The drive amplifiers of a welding robot sit in a sheet-steel case on the machine's deck. They need a firm base to stand on.

- Case floor: 476 × 556 mm inside, 2 mm sheet, with small bend radii along the long walls.
- Four M6 screws pass through base and case floor into the deck, 380 mm apart across the case and 440 mm along it.
- Three units, 9, 5.5 and 1.8 kg, each held by two M5 screws on its centreline. From the base's middle these lie at −85, 50 and 135 mm across, and ±179 mm along.
- Once the case is in place, nobody can reach under the base.
- The air is filtered but may be damp.
- 20 a year.

The case floor is only 2 mm thick and cannot hold threads for 16 kg of amplifiers. A separate flat plate can. It is 6 mm S235, laser-cut, so the M5 screws find 6 mm of thread and need no nuts underneath.

The outline is 460 × 520 mm. That leaves 8 mm to each long wall, well clear of the bend radii, and 18 mm at each end. The corners are rounded to 8 mm.

Four 6.6 mm holes at 380 × 440 mm take the M6 screws. They clamp plate, case and deck together, so the load goes straight into the deck and not into the sheet.

The plate is zinc-plated, not painted: it stays free of rust, and the threads stay clean.

CAD program (CadQuery, mm):

```python
"""Controller chassis."""

import cadquery as cq

CLEAR = {3: 3.4, 4: 4.5, 5: 5.5, 6: 6.6, 8: 9, 10: 11, 12: 13.5, 16: 17.5, 20: 22}
SIDES = (-1, 1)
width, length = 480, 560  # across the fold, along it
fixings = (380, 440)
CHASSIS_T = 6
MODULES = {"Arm amplifier": ((150, 340, 220), (-85, 0)), "Portal amplifier": ((90, 340, 200), (50, 0)), "Processor": ((50, 340, 180), (135, 0))}  # size, at
m = 6

module_holes = [(at[0], at[1] + s * (size[1] / 2 + 9)) for size, at in MODULES.values() for s in SIDES]

result = (
    cq.Workplane("XY")
    .box(width - 20, length - 40, CHASSIS_T, centered=(True, True, False))
    .edges("|Z")
    .fillet(8)
    .faces(">Z")
    .workplane(origin=(0, 0, 0))
    .rarray(*fixings, 2, 2)
    .hole(CLEAR[m])
    .faces(">Z")
    .workplane(origin=(0, 0, 0))
    .pushPoints(module_holes)
    .hole(5)
)
```
